Please design the closed end of a temperature probe, 800 a year. It is dipped into 0.2 mL of serum, urine or media and has to follow the sample's temperature closely while it freezes.

- It continues a stem of stainless tube, 1.6 mm outside and 1.1 mm inside. The stem ends 3.5 mm above the probe's lower end. The joint lies in the sample and must be tight and smooth.
- A glass bead thermistor of 0.8 mm is pushed down through the stem after the joint is made, and potted. Its centre belongs about 1 mm above the probe's lower end, on the axis.
- A stirring wire swings 1 mm beside the stem, so nothing may stand out beyond 1.6 mm.
- The probe is wiped with tissue after each test, up to 100 times a day, and also with 70% ethanol.
- Samples are salty and reach about -12.5 °C.

Little may lie between bead and sample, or the reading lags. The hole is therefore 0.9 mm, which leaves 0.05 mm of potting round the 0.8 mm bead and also keeps it on the axis. The steel round it is 0.35 mm thick.

The hole is 2.7 mm deep in a tip 3.5 mm long. Its drilled point ends about 0.5 mm above the lower face, so the bead comes to rest with its centre about 1 mm up, as asked.

I turn the tip from 316 stainless rod. It stands the salt, and being the stem's own metal it can be laser welded to it. Both are 1.6 mm outside, so the weld leaves no step to hold residue or reach the wire. The closed end is solid metal, so the only seam is the one to the stem.

A 0.35 mm chamfer round the lower end keeps a sharp corner from catching the tissue.

The part in FreeCAD (millimetres):

```python
"""Probe tip. Closes the stem round the bead."""

import FreeCAD as App
import Part
from FreeCAD import Vector
from math import radians, tan

Z = Vector(0, 0, 1)
PROBE_D = 1.6
PROBE_TIP = -74
STEM_ENDS = (-70.5, 11)
TIP = [(PROBE_D / 2 - 0.35, 0), (PROBE_D / 2, 0.35), (PROBE_D / 2, STEM_ENDS[0] - PROBE_TIP)]


def drill(d, depth, place):
    """A drill's shape, going down from place, with its point below the full depth."""
    point = d / 2 * tan(radians(31))
    shank = Part.makeCylinder(d / 2, depth, place, -Z)
    return shank.fuse(Part.makeCone(d / 2, 0, point, place - Z * depth, -Z))


(nose_r, _), (tip_r, nose_h), (_, top) = TIP
nose = Part.makeCone(nose_r, tip_r, nose_h)
body = Part.makeCylinder(tip_r, top - nose_h, Vector(0, 0, nose_h))

result = nose.fuse(body).cut(drill(0.9, 2.7, Vector(0, 0, top))).removeSplitter()
Part.show(result)
```
